Two gripper jaws swing between an upper and a lower plate; this is the upper one. Datum: the grip axis and the front face of the cylinder behind. Distances run forward.

- Inner face 10 mm above the axis; sides open for a moving yoke.
- Nose tie: the lower plate offers an M4 thread at 62 mm, level with the axis. Between the jaws 7.5 mm of width is free there.
- Pivot pins: 5 mm, at 59 mm, 11.5 mm either side, ending 16 mm above the axis; 590 N each.
- Yoke's guide shoe: 12 x 6.85 mm, on the centreline, top 20 mm above the axis. Its centre moves from 28.5 to 43.6 mm, where this plate stops it.
- Roller pins below, near 32 mm and 12 mm off centre, must not escape upward.
- M5 screws from behind, 17 mm either side and 17 mm up, enter 7.5 mm; 225 N each.
- Height limit 25 mm above the axis. 300 a year.

Pins, shoe and screws all need depth, so the cheek is a 12 mm plate, 69 x 45 mm, milled from 6061 in three set-ups, tumbled and anodised black. Its top lies 22 mm above the axis.

The pivot holes are blind and 6 mm deep, so the pins cannot leave upward. Each bears with about 590/(5 × 5.7) = 21 MPa. The shoe runs in a through slot of 30.2 x 7 mm, whose front end stops it at 43.6 mm. A round seat above, 35.5 mm wide and 1.5 mm deep, takes a cover.

At the nose, half a post, 12 x 7 mm, reaches down to the axis between the jaws. An M4 screw, sunk 5 mm, ties it to the lower plate.

Weight comes out where the load does not pass: two slots under the cover and a pocket near the cylinder. The slots stop 1.5 mm short of the inner face, and that floor keeps the roller pins in. Four 4.5 mm holes go through near the cover.

The part in FreeCAD (millimetres):

```python
"""Upper cheek. Inner face on z = 0, 10 mm above the grip axis; back against the cylinder at x = 0, front toward -x."""

import FreeCAD as App
import Part
from FreeCAD import Vector

TAP_DRILL = {3: 2.5, 4: 3.3, 5: 4.2, 6: 5, 8: 6.8}
DRILL_POINT = 0.3  # of the diameter, at 118 degrees
BREAK = 0.3  # broken edges and small lead-ins
SIDE = 45  # across barrels, end plates and cheeks
BOLT_SQUARE, BOLT = 34, 5
CHEEK_L, CHEEK_T, CHEEK_GAP, CHEEK_R, CHEEK_CHAMFER = 69, 12, 20, 10, 1.8
COVER_AT, COVER_SEAT_D, COVER_SEAT = 34.5, 35.5, 1.5
SHOE_SLOT_W = 7  # under the covers
LIGHT_SLOT_L, LIGHT_SLOT_W, LIGHT_SLOT_AT = 22, 9, 10  # two pockets save weight
LIGHT_SLOT_FLOOR = 1.5  # keeps the roller pins in
BACK_POCKET_FROM, BACK_POCKET_TO, BACK_POCKET_W = 2, 16, 25  # and a third, in the inner face
BACK_POCKET_R, BACK_POCKET = 4.5, 10
TOOL_HOLES, TOOL_HOLE_D = (36, 35), 4.5
NOSE_SCREW_AT, NOSE_SINK_D, NOSE_SINK = 62, 8, 5
NOSE_HOLE_D = 4.3
POST_L, POST_W, POST_R = 12, 7, 1
CHEEK_TAP, CHEEK_HOLE = 9, 11
PIVOT_AT, PIVOT_Y, PIVOT_D, PIVOT_L = 59, 11.5, 5, 32
PIVOT_HOLE = (PIVOT_L - CHEEK_GAP) / 2
PIN_SLIP = 0.02
YOKE_AT = 7  # from the barrel to its back, jaws parallel
SHOE_L = 12
CROSS_PIN_AT = 27.5
GRIP_SHUT = 9.1  # from parallel until the shoes meet their slots' ends, which spares the teeth when there is no sprue
SHOE_SLOT_L = 2 * (YOKE_AT + CROSS_PIN_AT + GRIP_SHUT - COVER_AT) + SHOE_L
PIVOTS = [(-PIVOT_AT, -PIVOT_Y), (-PIVOT_AT, PIVOT_Y)]
CHEEK_TOOL_HOLES = [(-COVER_AT + i * TOOL_HOLES[0] / 2, j * TOOL_HOLES[1] / 2) for i in (-1, 1) for j in (-1, 1)]
CHEEK_BOLTS = [(y, (BOLT_SQUARE - CHEEK_GAP) / 2) for y in (-BOLT_SQUARE / 2, BOLT_SQUARE / 2)]


def uprights(box, x):
    """The vertical edges of a box at x."""
    return [e for e in box.Edges
            if all(abs(v.X - x) < 1e-5 for v in e.Vertexes)
            and abs(e.Vertexes[0].Z - e.Vertexes[-1].Z) > 1e-5]


def slot(length, width, height, centre):
    """A block with round ends, along x, that stands on centre."""
    r = width / 2
    a = length / 2 - r
    wire = Part.Wire([
        Part.LineSegment(Vector(-a, -r, 0), Vector(a, -r, 0)).toShape(),
        Part.Arc(Vector(a, -r, 0), Vector(a + r, 0, 0), Vector(a, r, 0)).toShape(),
        Part.LineSegment(Vector(a, r, 0), Vector(-a, r, 0)).toShape(),
        Part.Arc(Vector(-a, r, 0), Vector(-a - r, 0, 0), Vector(-a, -r, 0)).toShape(),
    ])
    return Part.Face(wire).extrude(Vector(0, 0, height)).translated(centre)


def bore(d, depth, lead):
    """The room of a hole that goes down from z = 0, with a lead-in."""
    mouth = Part.makeCone(d / 2, d / 2 + lead, lead, Vector(0, 0, -lead))
    return mouth.fuse(Part.makeCylinder(d / 2, depth - lead, Vector(0, 0, -depth)))


def tapped(size, thread, depth):
    """The same for a blind tapped hole, which ends in the drill's point."""
    core = TAP_DRILL[size]
    point = DRILL_POINT * core
    return Part.makeCylinder(size / 2, thread, Vector(0, 0, -thread)).multiFuse([
        Part.makeCylinder(core / 2, depth - thread, Vector(0, 0, -depth)),
        Part.makeCone(0, core / 2, point, Vector(0, 0, -depth - point)),
    ])


def top(room, z, points):
    """Holes in a face at z that looks up."""
    return [room.translated(Vector(x, y, z)) for x, y in points]


def underside(room, z, points):
    """Holes in a face at z that looks down."""
    turn = App.Rotation(Vector(1, 0, 0), 180)
    return [room.transformed(App.Placement(Vector(x, y, z), turn).toMatrix()) for x, y in points]


def back(room, points):
    """Holes in the back, at (y, z)."""
    turn = App.Rotation(Vector(0, 1, 0), 90)
    return [room.transformed(App.Placement(Vector(0, y, z), turn).toMatrix()) for y, z in points]


LIGHT_SLOTS = [(-COVER_AT, -LIGHT_SLOT_AT), (-COVER_AT, LIGHT_SLOT_AT)]

cheek = Part.makeBox(CHEEK_L, SIDE, CHEEK_T, Vector(-CHEEK_L, -SIDE / 2, 0))
cheek = cheek.makeFillet(CHEEK_R, uprights(cheek, -CHEEK_L))
# the top edges, except at the back
rim = [e for e in cheek.Edges if e.CenterOfMass.z > CHEEK_T - 1e-5 and e.CenterOfMass.x < -1e-5]
cheek = cheek.makeChamfer(CHEEK_CHAMFER, rim)

post = Part.makeBox(POST_L, POST_W, CHEEK_GAP / 2, Vector(-CHEEK_L, -POST_W / 2, -CHEEK_GAP / 2))
post = post.makeFillet(POST_R, uprights(post, POST_L - CHEEK_L))
part = cheek.fuse(post).removeSplitter()

cover_seat = Part.makeCylinder(COVER_SEAT_D / 2, COVER_SEAT, Vector(-COVER_AT, 0, CHEEK_T - COVER_SEAT))
shoe_slot = slot(SHOE_SLOT_L, SHOE_SLOT_W, CHEEK_T, Vector(-COVER_AT, 0, 0))
part = part.cut(cover_seat).cut(shoe_slot)
for x, y in LIGHT_SLOTS:
    part = part.cut(slot(LIGHT_SLOT_L, LIGHT_SLOT_W, CHEEK_T, Vector(x, y, LIGHT_SLOT_FLOOR)))

back_pocket = Part.makeBox(BACK_POCKET_TO - BACK_POCKET_FROM, BACK_POCKET_W, BACK_POCKET,
                           Vector(-BACK_POCKET_TO, -BACK_POCKET_W / 2, 0))
back_pocket = back_pocket.makeFillet(
    BACK_POCKET_R, uprights(back_pocket, -BACK_POCKET_TO) + uprights(back_pocket, -BACK_POCKET_FROM))
part = part.cut(back_pocket)

holes = top(bore(TOOL_HOLE_D, CHEEK_T, BREAK), CHEEK_T, CHEEK_TOOL_HOLES)
holes += underside(bore(PIVOT_D + PIN_SLIP, PIVOT_HOLE, BREAK), 0, PIVOTS)
holes += back(tapped(BOLT, CHEEK_TAP, CHEEK_HOLE), CHEEK_BOLTS)
for room in holes:
    part = part.cut(room)

nose_hole = Part.makeCylinder(NOSE_HOLE_D / 2, CHEEK_T + CHEEK_GAP / 2, Vector(-NOSE_SCREW_AT, 0, -CHEEK_GAP / 2))
nose_sink = Part.makeCylinder(NOSE_SINK_D / 2, NOSE_SINK, Vector(-NOSE_SCREW_AT, 0, CHEEK_T - NOSE_SINK))
part = part.cut(nose_hole).cut(nose_sink)

result = part.removeSplitter()
Part.show(result)
```
